- One of two upright cheeks that hold an FPV camera in a quadcopter's nose; 10,000 a year.
- Datum: top of the floor plate, midway between two round pillars. The pillars are 5 mm across, 40 mm apart, and in line with the cheek.
- A roof plate, 2 mm thick, lies 28 mm above the floor. It has two slots of 5.25 x 2.25 mm, 12.5 mm ahead of and behind the datum.
- The floor is 2.5 mm thick and has one such slot, 12.5 mm ahead. Nothing may stick out through floor or roof.
- The camera is held by M2 screws, one or two a side. The upper one is 7.5 mm ahead and 17.9 mm up, the other 6 mm below it. The camera must tilt up by at least 35° and stay where it is set.
- The camera's lead leaves to the rear.
- The roof lifts off for service. Expect crashes and wet grass.

The slots set the thickness: 2 mm sheet leaves 0.25 mm of play. Carbon and epoxy laminate is stiff at that thickness and is routed flat.

The cheek is 34.4 mm long, so it stands between the pillars with 0.3 mm at each end. It is 27.8 mm high, 0.2 mm short of the roof, so the pillars set the height and not the cheek. The two upper tabs reach 1.8 mm into the roof and the lower one 2.3 mm into the floor, so none sticks out. It needs no screws: the roof traps it. Reliefs of 1.5 mm at the tabs' roots let the shoulders sit flat.

The upper camera screw goes through a 2.2 mm hole. The lower one swings forward in a curved slot of 6 mm radius, which gives 42° of tilt, and tightening it holds the setting. A single-screw camera hangs in this slot. A notch in the rear edge lets the lead out.

The part in CadQuery (millimetres):

```python
"""Side plate, drawn lying flat: the nose is towards -x and the roof towards +y.

The origin is at half the plate's height, 13.9 mm above the floor, midway between the pillars.
"""

import math

import cadquery as cq

ARM_T = 5.5
BOTTOM_T = 2.5
TOP_T = 2.0  # top and side plates
REAR_STANDOFF_L = 20.0
FRONT_STANDOFF_L = REAR_STANDOFF_L + BOTTOM_T + ARM_T
M2_CLEAR = 2.2
TAB_L = 5.0
TAB_PITCH = 25.0
DOG_BONE_D = 1.5
SIDE_PLAY = 0.2  # under the top plate
SIDE_HALF_L, SIDE_HALF_H = 17.2, (FRONT_STANDOFF_L - SIDE_PLAY) / 2
SIDE_HALF = [
    (-15.7, 3.3, 3), (-SIDE_HALF_L, 7, 3), (-SIDE_HALF_L, SIDE_HALF_H, 0.5),  # scoop behind the front standoff
    (-8, SIDE_HALF_H, 2), (-1, 10, 3), (4, 10, 3), (9, SIDE_HALF_H, 1), (SIDE_HALF_L, SIDE_HALF_H, 0.5),  # arch
]
SIDE_WIRE_NOTCH = [(10.5, 2.8, 2), (14, 5.6, 3), (16.4, 5.7, 1), (16.5, 7.3, 1), (SIDE_HALF_L, 7.9, 1)]
SIDE_WIRE_NOTCH_Y = -1.0
TAB_LEAD_R = 0.4  # leads a tab into its slot
TAB_RELIEF = 0.5  # from a tab's root to the middle of its dog bone, each way
PIVOT_X, PIVOT_Y = -7.5, 4.0  # the camera's upper M2 screw
TILT_R, TILT_RANGE = 6.0, 42  # its lower screw swings forward in a slot, and clamps the tilt


def mirrored(corners):
    """The same corners on the other side of the centre line."""
    return [(x, -y, r) for x, y, r in reversed(corners)]


def profile(corners):
    """A closed outline with each corner rounded to its radius."""
    points = [cq.Vector(x, y) for x, y, r in corners]
    arcs = []
    for i, (x, y, r) in enumerate(corners):
        corner = points[i]
        back = (points[i - 1] - corner).normalized()
        ahead = (points[(i + 1) % len(points)] - corner).normalized()
        half_angle = back.getAngle(ahead) / 2
        setback = r / math.tan(half_angle)
        middle = corner + (back + ahead).normalized() * (r / math.sin(half_angle) - r)
        arcs.append((corner + back * setback, middle, corner + ahead * setback))

    outline = cq.Workplane("XY").moveTo(arcs[-1][2].x, arcs[-1][2].y)
    for start, middle, end in arcs:
        outline = outline.lineTo(start.x, start.y).threePointArc((middle.x, middle.y), (end.x, end.y))
    return outline.close()


def swing(radius, angle):
    """A point around the camera's pivot, the angle measured forward from straight down."""
    a = math.radians(-90 - angle)
    return (PIVOT_X + radius * math.cos(a), PIVOT_Y + radius * math.sin(a))


notch = [(x, y + SIDE_WIRE_NOTCH_Y, r) for x, y, r in mirrored(SIDE_WIRE_NOTCH) + SIDE_WIRE_NOTCH]
tabs = [(-TAB_PITCH / 2, 1, TOP_T), (TAB_PITCH / 2, 1, TOP_T), (-TAB_PITCH / 2, -1, BOTTOM_T - SIDE_PLAY)]  # x, up or down, height

plate = profile(SIDE_HALF + notch[::-1] + mirrored(SIDE_HALF)).extrude(TOP_T)
for x, way, height in tabs:
    tab = (
        cq.Workplane("XY", origin=(x, way * SIDE_HALF_H, 0))
        .rect(TAB_L, 2 * height)
        .extrude(TOP_T)
        .edges("|Z")
        .fillet(TAB_LEAD_R)
    )
    dog_bones = (
        cq.Workplane("XY", origin=(x, way * (SIDE_HALF_H + TAB_RELIEF), 0))
        .pushPoints([(-TAB_L / 2 - TAB_RELIEF, 0), (TAB_L / 2 + TAB_RELIEF, 0)])
        .circle(DOG_BONE_D / 2)
        .extrude(TOP_T)
    )
    plate = plate.union(tab).cut(dog_bones)

# tilt slot
outer_r, inner_r = TILT_R + M2_CLEAR / 2, TILT_R - M2_CLEAR / 2
tilt_slot = (
    cq.Workplane("XY")
    .moveTo(*swing(outer_r, 0))
    .threePointArc(swing(outer_r, TILT_RANGE / 2), swing(outer_r, TILT_RANGE))
    .tangentArcPoint(swing(inner_r, TILT_RANGE), relative=False)
    .threePointArc(swing(inner_r, TILT_RANGE / 2), swing(inner_r, 0))
    .tangentArcPoint(swing(outer_r, 0), relative=False)
    .close()
    .extrude(TOP_T)
)
plate = plate.cut(tilt_slot)
plate = plate.faces(">Z").workplane(origin=(PIVOT_X, PIVOT_Y, TOP_T)).hole(M2_CLEAR)

result = plate
```
